Two film rollers and their motor stand in a row with shafts 96 mm apart, and the middle shaft must turn at a third of the speed of the other two. This is the small gear for both outer shafts; the large gear will be cut to match. The shaft is 15 mm in diameter, with a 5 × 16 mm key. It rises 21.5 mm above the face on which the gear stands, a bearing's or a shaft shoulder's, and a washer clamps the gear from above. The teeth carry up to 750 N at 375 rpm, reversing at times, dry or lightly greased under a cover. A machine takes two, so plan for 600 a year.

A ratio of three at 96 mm fixes the pitch diameter at 48 mm. Module 2 gives 24 teeth, enough to avoid undercut, and 72 on the large gear. With 12 mm of face width, 750 N bends a tooth with about 750 / (12 × 2 × 0.34) = 92 MPa, modest for C45.

The key needs more length than the teeth do. A 26 mm hub, 10 mm high, brings the bore to 22 mm, which holds the 16 mm key and stands 0.5 mm above the shaft's end for the washer to press on. Over the keyway the hub still has 3 mm of wall.

The blank is turned, then hobbed from the free side, and the keyway is broached. The teeth are 0.2 mm thinner than half the pitch, so small errors in the shaft distance don't make the gears bind. Blackening protects the steel without building up on the teeth.

The part in build123d (millimetres):

```python
"""Pinion."""

from math import acos, cos, degrees, pi, radians, sin, tan
from build123d import *

MODULE = 2
PINION_TEETH = 24
GEAR_W = 20
GEAR_FACE = 12
BACKLASH = 0.2
JOURNAL_D = 15
CUT = Mode.SUBTRACT
X, Y, Z = Vector(1, 0, 0), Vector(0, 1, 0), Vector(0, 0, 1)
BOTH = (-1, 1)


def polar(radius, degrees, centre=(0, 0)):
    return centre[0] + radius * cos(radians(degrees)), centre[1] + radius * sin(radians(degrees))


def about(middle, half):
    return middle - half, middle + half


def level(z):
    return Plane.XY.offset(z)


def lengthwise(y):
    """The upright plane at y: sketches on it are (x, z)."""
    return Plane.XZ.offset(-y)


def crosswise(x):
    """The upright plane at x: sketches on it are (y, z)."""
    return Plane.YZ.offset(x)


def block(xs, ys, zs, mode=Mode.ADD):
    with Locations([tuple(sum(s) / 2 for s in (xs, ys, zs))]):
        Box(*(abs(b - a) for a, b in (xs, ys, zs)), mode=mode)


def rods(diameter, centres, way, span, mode=Mode.ADD):
    """Cylinders along X, Y or Z through centres, given in the other two coordinates."""
    plane = crosswise if way is X else lengthwise if way is Y else level
    with Locations([plane(sum(span) / 2).location * Pos(*c) for c in centres]):
        Cylinder(diameter / 2, abs(span[1] - span[0]), mode=mode)


def holes(diameter, centres, way, span):
    rods(diameter, centres, way, span, CUT)


def hub_keyway(width, bore, zs):
    block((0, bore / 2 + 0.46 * width), about(0, width / 2), zs, CUT)


teeth = PINION_TEETH
cut = True

pitch = MODULE * teeth / 2
base, root, tip = pitch * cos(radians(20)), pitch - 1.25 * MODULE, pitch + MODULE

def half_angle(radius):
    roll = acos(min(base / radius, 1))
    return degrees((pi * MODULE - 2 * BACKLASH) / (4 * pitch) + tan(radians(20)) - radians(20) - tan(roll) + roll)

radii, hub = [max(base, root), pitch, tip], GEAR_W + 2 - GEAR_FACE
with BuildPart() as wheel:
    if cut:
        with BuildSketch(level(hub)):
            with BuildLine():
                for middle in (360 * k / teeth for k in range(teeth)):
                    for side in BOTH:
                        ThreePointArc([polar(r, middle + side * half_angle(r)) for r in radii])
                        if base > root:
                            Line([polar(r, middle + side * half_angle(base)) for r in (root, base)])
                    ThreePointArc([polar(tip, middle + k * half_angle(tip)) for k in (-1, 0, 1)])
                    ThreePointArc([polar(root, middle + a) for a in (half_angle(root), 180 / teeth, 360 / teeth - half_angle(root))])
            make_face()
        extrude(amount=GEAR_FACE)
    else:
        rods(2 * tip, [(0, 0)], Z, (hub, GEAR_W + 2))
    rods(26, [(0, 0)], Z, (0, hub))
    holes(JOURNAL_D, [(0, 0)], Z, (0, GEAR_W + 2))
    chamfer(wheel.edges().filter_by(GeomType.CIRCLE).filter_by(lambda edge: edge.is_closed and edge.radius < JOURNAL_D * 0.6), 0.5)
    if cut:
        hub_keyway(5, JOURNAL_D, (0, GEAR_W + 2))

result = wheel.part
```
